Design the link that joins a gripper's crank to one of its jaws. The pin centres are 17.6 mm apart. The crank's underside and the jaw's top face are 2.6 mm apart, and the link moves between them.

Both pins are steel, 3 mm in diameter, with a head 4.4 mm across and 0.9 mm high. The crank's pin hangs down with its head at the bottom; the jaw's pin stands up with its head on top. The heads have to hold the link, and must not rub on crank or jaw. From the head to the face that each pin is pressed against there are 1.5 mm.

With the jaws shut, the line between the pins passes 3.8 mm from the crank's axis, level with the middle of the link. A hub of 9 mm diameter stands there, on the left of the line as seen from above, looking from the crank's pin to the jaw's. At stall the link then carries about 53 N, and about 100 N with the jaws wide open.

No lubricant. There are two in each gripper, so 4,000 a year.

A straight link would run into the hub, whose radius of 4.5 mm is more than the 3.8 mm to the pin line. So the link bows outwards by 4.8 mm. At 6.6 mm wide it then passes the hub with 3.8 + 4.8 - 3.3 - 4.5 = 0.8 mm to spare.

The bow adds bending. At 100 N the middle sees 100 x 4.8 over a section modulus of 17.4 mm³, which would be about 28 MPa in a straight bar. The link's middle line has a radius of only 10.5 mm, and this raises the stress at the inner edge to about 35 MPa. With 6 MPa of direct stress that makes 41 MPa. Acetal bears that for short grips and turns on dry steel pins, and a two-plate mould parted at mid-thickness gives the shape.

The link is 2.4 mm thick, which leaves 0.1 mm above and below. Each 3.2 mm bore has a seat 4.7 mm wide and 1.1 mm deep, from below at the crank and from above at the jaw. The heads lie sunk in these and touch nothing else. Under each head 1.3 mm of link remains.

The model, in build123d:

```python
"""Link. Bowed to pass the crank's hub. It hangs under the crank on one headed pin, and another holds it down on the jaw."""

from build123d import *

LINK, LINK_W, LINK_T, LINK_BOW = 17.6, 6.6, 2.4, 4.8
LINK_BORE = 3.2
LINK_SEAT_D = 4.7
LINK_SEAT_DEPTH = 1.1
DOWN = (0, 0, -1)

with BuildPart() as link:
    with BuildSketch():
        SlotArc(Edge.make_three_point_arc((0, 0), (LINK / 2, -LINK_BOW), (LINK, 0)), LINK_W)
    extrude(amount=LINK_T)
    with Locations(Plane((0, 0, 0), z_dir=DOWN), Plane((LINK, 0, LINK_T))):
        CounterBoreHole(LINK_BORE / 2, LINK_SEAT_D / 2, LINK_SEAT_DEPTH)

result = link.part
```
